- Seals a cast heat sink against the plastic floor of a mower's electronics box, from below. IP56, with mud and hose water outside.
- The port in the floor is 88 × 96 mm with corners of 6 mm radius.
- Pads on the casting hold its flat face 1 mm from the floor all round.
- A lip on the casting stands inside the port, 0.3 mm from its edge at the foot and 0.43 mm at the tip.
- Six screws pull the joint together, with centres from 14 to 16 mm outside the port's edge. Along the port's 96 mm they stand in pairs, 11 mm ahead of its front edge and 15 and 82 mm behind it. Between them the floor can bow slightly. Each may take about 60 N from the gasket.
- Both faces are flat, and the joint is rarely opened.
- 60,000 pieces a year.

Both faces are flat and the gap is fixed, so a flat ring does the job. I cut it from closed-cell foam sheet on a steel-rule die; a mould would add nothing.

The sheet is 1.5 mm thick in a gap of 1 mm. That squeezes it by a third, so it keeps contact where the floor bows between screws. The ring starts 0.25 mm inside the port's edge, just clear of the casting's lip, which centres it, and reaches 5.5 mm beyond that edge, short of the screws. That makes it 5.75 mm wide.

The force stays within the limit if the foam is a soft grade. Soft closed-cell sponge squeezed by a third pushes back with about 0.05 N/mm², and the ring is about 374 mm round: 374 × 5.75 × 0.05 = 108 N.

The screws don't share that evenly. The push centres on the port's middle, 48 mm behind its front edge; the two front pairs stand 2 mm behind that edge on average, and the rear pair 82 mm. So the rear pair carries about (48 − 2) / (82 − 2) = 58%, or 31 N a screw. A firm sponge of 0.15 N/mm² would put 93 N on each of those two, so the order must name a grade of at most 0.08 N/mm² at this squeeze, which gives 49 N.

The model, in build123d:

```python
"""Sink gasket."""

import math
from build123d import *

DRAFT = 1.2
DRY_ROOM = (62, -221, -104)
PANEL_GASKET = 4
BAY = (83, 38, 110)
SINK_PORT = (44, -366, -270)


def slope(height, angle=DRAFT):
    """How far a drafted wall leans over that height."""
    return abs(height) * math.tan(math.radians(angle))


def middle(size, radius=0):
    """An oblong about the centre line, from its half width, front and back."""
    return oblong(-size[0], size[0], size[1], size[2], radius)


def oblong(x0, x1, y0, y1, radius=0):
    return [(x0, y0, radius), (x1, y0, radius), (x1, y1, radius), (x0, y1, radius)]


def centred(at, wide, long, radius=0, turn=0):
    c, s = math.cos(math.radians(turn)), math.sin(math.radians(turn))
    return [(at[0] + x * c - y * s, at[1] + x * s + y * c, r) for x, y, r in oblong(-wide / 2, wide / 2, -long / 2, long / 2, radius)]


def outline(corners, z, grow=0):
    """A closed wire through anticlockwise corners (x, y, radius), with its sides moved out by grow: one size, or one for each side."""
    count, edges, runs = len(corners), [], []
    grow = list(grow) if isinstance(grow, (list, tuple)) else [grow] * count
    ways = [(Vector(*corners[(k + 1) % count][:2]) - Vector(*corners[k][:2])).normalized() for k in range(count)]
    for k, (x, y, radius) in enumerate(corners):
        a, b = ways[k - 1], ways[k]
        sine = a.cross(b).Z
        corner = Vector(x, y, z) + (a * grow[k] - b * grow[k - 1]) / sine
        if not radius:
            runs.append((corner, None, corner))
            continue
        radius, half = max(radius + math.copysign(1, sine) * min(grow[k], grow[k - 1], key=abs), 0.3), math.acos(a.dot(b)) / 2
        leg = radius * math.tan(half)
        runs.append((corner - a * leg, corner + (b - a).normalized() * radius * (1 / math.cos(half) - 1), corner + b * leg))
    for (start, crest, end), following in zip(runs, runs[1:] + runs[:1]):
        if crest is not None:
            edges.append(Edge.make_three_point_arc(start, crest, end))
        edges.append(Edge.make_line(end, following[0]))
    return Wire(edges)


def sewn(faces):
    solid = Solid(Shell(faces))
    return solid if solid.volume > 0 else Solid(solid.wrapped.Reversed())


def ruled(wires):
    """A straight-sided loft, in which each flat side is a true plane."""
    faces = []
    for face in Solid.make_loft(wires, ruled=True).faces():
        if face.geom_type == GeomType.BSPLINE:
            a, b, c, d = (face.position_at(u, v) for u, v in ((0, 0), (1, 0), (1, 1), (0, 1)))
            normal = (c - a).cross(d - b).normalized()
            if max(abs((p - a).dot(normal)) for p in (b, face.position_at(0.5, 0), face.position_at(0.5, 1), face.position_at(0, 0.5))) < 1e-7:
                face = Face(Wire.make_polygon([a, b, c, d]))
        faces.append(face)
    return sewn(faces)


def block(corners, *levels):
    """A solid through an outline at several levels (z, grow)."""
    return ruled([outline(corners, z, grow) for z, grow in levels])


def prism(corners, root, tip, grow=0, angle=DRAFT):
    """An outline raised from root to tip, narrowing by the draft."""
    if not angle:
        return Solid.extrude(Face(outline(corners, min(root, tip), grow)), (0, 0, abs(tip - root)))
    return block(corners, (root, grow), (tip, grow - slope(tip - root, angle)))


def gasket(corners, outer, inner, thick):
    with BuildPart() as ring:
        add(prism(corners, 0, thick, outer, 0))
        add(prism(corners, -1, thick + 1, inner, 0), mode=Mode.SUBTRACT)
    return ring.part


GASKETS = {"panel": (middle(DRY_ROOM, 6), 0.8, -3.4, PANEL_GASKET), "battery": (oblong(-32, 2, 67, 81, 4), 4, 0, 3), "hatch": (middle(BAY, 5), 4.6, 0.05, 4), "sink": (middle(SINK_PORT, 6), 5.5, -0.25, 1.5), "service": (centred((0, 0), 18, 28, 4), 4.2, -0.3, 1.5)}

result = gasket(*GASKETS['sink'])
```
